This piece carries a 12-port patch panel in a 10-inch, 1U cabinet (44.45 mm high, 222 mm between rails). Datum: panel centre, front face.

- M6 rack screws: 236.5 x 31.75 mm apart.
- Two jack modules, centred at x ±55.3, y -1. From each centre, the noses fill x ±46.1, y -8 to +9.2, and pass through.
- Screw posts, 4.5 mm with an R0.5 root, pass at x ±49.9 from each module centre. Their frame, 107.5 x 26 mm, is pulled onto the front face.
- Jack shoulders bear on the back out to y -9.5 and +10.8, and 1.4 mm fins out to y ±17.9, from the module centre.
- Circuit boards, 38 mm high, start 15 mm behind the datum.

A punch-down tool strikes forward with 150 N, as far out as x = 99.5, and the fins pass this on. Hands meet the edges, and our deburring drum is too short. We need 50,000 a year.

The 150 N blow decides the section. At mid-span it gives 150 x 236.5 / 4 = 8,870 N·mm, far too much for flat strips beside the windows. I fold a flange along top and bottom, 14.5 mm deep, which stops 0.5 mm before the boards. One such angle alone then sees about 114 MPa, below the 140 MPa at which DC01 may yield.

The sheet is 1.5 mm, from a progressive die. The flanges are 215 mm long and end at relief slots, so the bends do not tear into the flat ears. Inside bend radius is 1 mm, which leaves the fins a flat seat.

Each window is 93.6 x 18 mm and clears the noses by 0.4 mm above and below. A 5.9 mm round notch at each end passes a post with 0.2 mm round its root, so steel backs the frame close to the screw. The rack slots, 11 x 7 mm, let M6 screws find the rails. Rim and slots are brushed to R0.3, then powder coated.

The model, in FreeCAD:

```python
"""Front plate. A channel with two flat ears; its lower flange mirrors the upper one"""

import FreeCAD as App
import Part
from FreeCAD import Vector

PLAY = 0.2
ROOT_R = 0.5  # inside corners of the mouldings
SIDES = (-1, 1)
PANEL_W, PANEL_H, SHEET = 254, 43.65, 1.5
RACK_X, RACK_Y, SLOT_L, SLOT_W = 236.5, 31.75, 11, 7
BODY_W, FLANGE, BEND_R = 215, 14.5, 1
EAR_R, CORNER_R, RELIEF_W, RELIEF_DEPTH = 3, 1, 2, 3.5
EDGE_R = 0.3  # cut edges that a hand meets, brushed round before the coat
MODULE_X, MODULE_Y = 55.3, -1
POST_X = 49.9
POST_D = 4.5
CUTOUT_L, CUTOUT_H = 93.6, 16.8
BROW = 1.2
POST_NOTCH = POST_D / 2 + ROOT_R + PLAY

edge, outer_r = PANEL_H / 2, BEND_R + SHEET


def trough(width, z, radius):
    """Block from z up to the flange tops, its two long bottom edges rounded"""
    block = Part.makeBox(BODY_W, width, FLANGE - z, Vector(-BODY_W / 2, -width / 2, z))
    bends = [
        e for e in block.Edges
        if abs(e.CenterOfMass.x) < PLAY and e.CenterOfMass.z < z + PLAY
    ]
    return block.makeFillet(radius, bends)


def sheet_box(length, width, x, y):
    """Box as thick as the sheet, centred on x, y"""
    return Part.makeBox(length, width, SHEET, Vector(x - length / 2, y - width / 2, 0))


def sheet_slot(length, width, x, y, angle=0):
    """Round-ended slot as thick as the sheet, centred on x, y"""
    r = width / 2
    c = length / 2 - r
    outline = [
        Part.LineSegment(Vector(-c, -r, 0), Vector(c, -r, 0)),
        Part.Arc(Vector(c, -r, 0), Vector(c + r, 0, 0), Vector(c, r, 0)),
        Part.LineSegment(Vector(c, r, 0), Vector(-c, r, 0)),
        Part.Arc(Vector(-c, r, 0), Vector(-c - r, 0, 0), Vector(-c, -r, 0)),
    ]
    wire = Part.Wire([g.toShape() for g in outline])
    slot = Part.Face(wire).extrude(Vector(0, 0, SHEET))
    slot.Placement = App.Placement(Vector(x, y, 0), App.Rotation(Vector(0, 0, 1), angle))
    return slot


def upright(e):
    """True for an edge that runs through the thickness of the sheet"""
    return abs(e.CenterOfMass.z - SHEET / 2) < PLAY


inside = trough(PANEL_H - 2 * SHEET, SHEET, BEND_R)
plate = trough(PANEL_H, 0, outer_r).cut(inside)
corners = [
    e for e in plate.Edges
    if e.CenterOfMass.z > FLANGE - PLAY and abs(e.CenterOfMass.x) > BODY_W / 2 - PLAY
]
plate = plate.makeFillet(CORNER_R, corners)

face = sheet_box(PANEL_W, PANEL_H, 0, 0)
face = face.makeFillet(EAR_R, [e for e in face.Edges if upright(e)])
for sy in SIDES:
    face = face.cut(sheet_box(BODY_W, 2 * outer_r, 0, sy * edge))
for sx in SIDES:
    for sy in SIDES:
        face = face.cut(
            sheet_slot(2 * RELIEF_DEPTH, RELIEF_W, sx * (BODY_W + RELIEF_W) / 2, sy * edge, 90)
        )
face = face.removeSplitter()
corners = [
    e for e in face.Edges
    if upright(e)
    and abs(e.CenterOfMass.y) > edge - PLAY
    and abs(e.CenterOfMass.x) < RACK_X / 2
]
face = face.makeFillet(CORNER_R, corners)

plate = plate.fuse(face).removeSplitter()
rims = [
    e for e in plate.Edges
    if abs(e.CenterOfMass.x) < PLAY and e.CenterOfMass.z > FLANGE - PLAY
]
plate = plate.makeFillet(EDGE_R, rims)  # runs on from the flanges round the ears, on both faces

for sx in SIDES:
    for sy in SIDES:
        plate = plate.cut(sheet_slot(SLOT_L, SLOT_W, sx * RACK_X / 2, sy * RACK_Y / 2))
rims = [
    e for e in plate.Edges
    if not upright(e)
    and abs(abs(e.CenterOfMass.x) - RACK_X / 2) < SLOT_L / 2
    and abs(abs(e.CenterOfMass.y) - RACK_Y / 2) < SLOT_W / 2 + PLAY
]
plate = plate.makeFillet(EDGE_R, rims)

# a notch at each end centres a post and backs the bezel round it; the top clears the jacks' brows
result = plate
for side in SIDES:
    x = side * MODULE_X
    window = sheet_slot(2 * (POST_X + POST_NOTCH), 2 * POST_NOTCH, x, MODULE_Y)
    window = window.fuse(sheet_box(CUTOUT_L, CUTOUT_H + BROW, x, MODULE_Y + BROW / 2))
    window = window.removeSplitter()
    corners = [
        e for e in window.Edges
        if upright(e) and abs(e.CenterOfMass.x - x) < CUTOUT_L / 2 + PLAY
    ]
    result = result.cut(window.makeFillet(CORNER_R, corners))

Part.show(result)
```
